Design the block that ties a tension spring to the rear of a U-shaped heel lever on an ankle brace.

- The lever's nose is a strip 3 mm thick and 15 mm high; its inner face has a 45.5 mm radius in plan. Datum: the middle of that face.
- Two countersunk M3 × 8 screws come through the strip at mid height, 10° of arc to each side, and reach 5.2 mm past the inner face.
- The spring pulls on an M4 rod, screwed through a cross barrel of 6.92 mm diameter and 16 mm length. The barrel's axis lies 10.5 mm forward of the datum, at mid height.
- The rod swings with the barrel 35° forward and 36° back from square to the strip's edge at the ends of the ankle's travel, and through part of that every stride.
- Under the barrel a lock nut, 7 mm across flats and 2 mm high, bears on a flat 2.7 mm from the axis. A socket must reach it.
- Pull: up to 560 N, then leaning 35° forward.
- Sweat; 40 a year.

The pull tries to tip the block about its top edge, 6 mm over the screws. Leaning 35° forward, 560 N splits into 459 N up and 321 N forward, so each screw sees (459 × 10.5 / 6 + 321) / 2, about 560 N. Threads in 6061-T6 hold that.

The block is milled, 22 mm wide and 11 mm high, with its back curved to the lever. A 7 mm cross bore takes the barrel, which presses on the bore's upper half: 560 / (11.4 × 6.92) = 7 MPa. A slot 4.6 mm wide runs through from the front and reaches 7.3 mm behind the barrel's axis, so the rod has its full swing. From just above the barrel's axis down, the slot widens to 11.5 mm for the nut and its socket.

The screws' core holes run on into the cross bore, which lets the tap cut almost up to it. Hard anodising protects the bore from wear and sweat.

The model, in CadQuery:

```python
"""Anchor block. The origin is the centre of the nose's curve, at the strip's mid height; X points to the back and Z up.
The middle of the strip's inner face, the brief's datum, lies at X = BLOCK_R."""

import math
import cadquery as cq


def sin(angle):
    return math.sin(math.radians(angle))


def cos(angle):
    return math.cos(math.radians(angle))


def polar(radius, angle, centre=(0, 0)):
    return (centre[0] + radius * cos(angle), centre[1] + radius * sin(angle))


CORE = {2: 1.6, 2.5: 2.05, 3: 2.5, 4: 3.3}  # tap drill
LEAD = 0.3  # lead-in of shafts and seats
HINGE_Y = 47.5  # from the middle of the lever to the inner face of each arm
LEVER_T = 3
LEVER_SWEEP, LEVER_SWEEP_R, LEVER_FLAT = 12, 100, 4  # the nose is full, so that the strip doesn't twist and tilt the hinges
LEVER_Y = HINGE_Y + LEVER_T / 2
LEVER_NOSE_R = (LEVER_Y - LEVER_SWEEP_R * (1 - cos(LEVER_SWEEP)) - LEVER_FLAT * sin(LEVER_SWEEP)) / cos(LEVER_SWEEP)
BARREL_X = LEVER_NOSE_R - 12  # from the centre of the nose
BARREL_SEAT = 7
BLOCK_R, BLOCK_W, BLOCK_FRONT, BLOCK_LOW, BLOCK_TOP = LEVER_NOSE_R - LEVER_T / 2, 22, 5.5, -5, 6  # the last three from the barrel
BLOCK_SCREWS, BLOCK_TAP, BLOCK_CORE = (-10, 10), 6.2, 9
FORK_W, FORK_BACK, NUT_ROOM_W, NUT_ROOM_BACK, NUT_ROOM_TOP = 4.6, 5, 11.5, 0.5, 0.5  # room for the shank to swing, and for a socket on the nut


def block_outline():
    front, half = BARREL_X - BLOCK_FRONT, BLOCK_W / 2
    back = math.sqrt(BLOCK_R**2 - half**2)
    return (
        cq.Workplane("XY", origin=(0, 0, BLOCK_LOW))
        .moveTo(front, -half)
        .lineTo(back, -half)
        .threePointArc((BLOCK_R, 0), (back, half))
        .lineTo(front, half)
        .close()
    )


def block_slot(wide, back=0, z=0):
    """Open to the front; its round end is centred so far behind the barrel."""
    return cq.Workplane("XY", origin=(BARREL_X + back - BLOCK_FRONT, 0, z)).slot2D(2 * BLOCK_FRONT + wide, wide)


block = (
    block_outline()
    .extrude(BLOCK_TOP - BLOCK_LOW)
    .edges("|Z and <X")
    .fillet(2)
    .cut(block_slot(FORK_W, FORK_BACK).extrude(BLOCK_TOP, both=True))
    .cut(block_slot(NUT_ROOM_W, NUT_ROOM_BACK, NUT_ROOM_TOP).extrude(BLOCK_LOW - NUT_ROOM_TOP))
    .copyWorkplane(cq.Workplane("XZ", origin=(BARREL_X, -BLOCK_W / 2, 0)))
    .cskHole(BARREL_SEAT, BARREL_SEAT + 2 * LEAD, 90)
)
for a in BLOCK_SCREWS:
    seat = cq.Workplane(cq.Plane(origin=(*polar(BLOCK_R, a), 0), normal=(cos(a), sin(a), 0)))
    block = block.copyWorkplane(seat).hole(3, BLOCK_TAP)
    block = block.copyWorkplane(seat).hole(CORE[3], BLOCK_CORE)

result = block
```
